A soldering robot's cross beam is open at the front, where a belt and two rails run. This part closes it against splashes and fingers, while the carriage's two arms still pass above and below.

Requirements, from the middle of the beam's front plane (x along the beam, z up, mm):

- End caps reach from x ±328 to ±358, flush with that plane, with M4 threads at x ±351, z ±18.
- The carriage's arms run to within 18 mm of the caps, at 46 to 51 above and below the middle.
- Screw heads on the carriage pass 3 mm behind the plane. A 5 N push while wiping must not bring the cover onto them.
- Flux fumes; visible from the front.
- 300 a year.

Nothing can support the cover between the end caps, because the carriage passes there. Its thickness therefore follows from the push.

I use a flat strip of aluminium 6061-T6, 716 × 90 × 3 mm. With a span of 656 mm and I = 90 × 3³ / 12 = 202 mm⁴, 5 N in the middle bends it 5 × 656³ / (48 × 69,000 × 202) = 2.1 mm, short of the 3 mm available. At 2 mm thick it would bend about 7 mm and touch.

The height of 90 mm leaves 1 mm to each of the carriage's arms, so the slots stay narrow. 

The strip ends flush with the caps, and four 4.5 mm holes take its screws. It is laser-cut and painted.

CAD program (CadQuery, mm):

```python
"""Beam cover. Here x points up, y runs along the beam against the brief's x, and z points to the front; the beam's front plane lies at z = 48."""

import cadquery as cq

CLEARANCE = {3: 3.4, 4: 4.5, 5: 5.5, 6: 6.6, 8: 9}
BASE_HALF = 328
POST_W = 30
BEAM_FRONT = 48
BEAM_COVER_H, BEAM_COVER_T, BEAM_COVER_SCREWS = 90, 3, (702, 36)


def make_beam_cover():
    return (
        cq.Workplane("XY", origin=(0, 0, BEAM_FRONT))
        .rect(BEAM_COVER_H, 2 * (BASE_HALF + POST_W))
        .extrude(BEAM_COVER_T)
        .edges("|Z")
        .fillet(1)
        .faces(">Z")
        .workplane(origin=(0, 0, 0))
        .rarray(BEAM_COVER_SCREWS[1], BEAM_COVER_SCREWS[0], 2, 2)
        .hole(CLEARANCE[4])
    )


result = make_beam_cover()
```
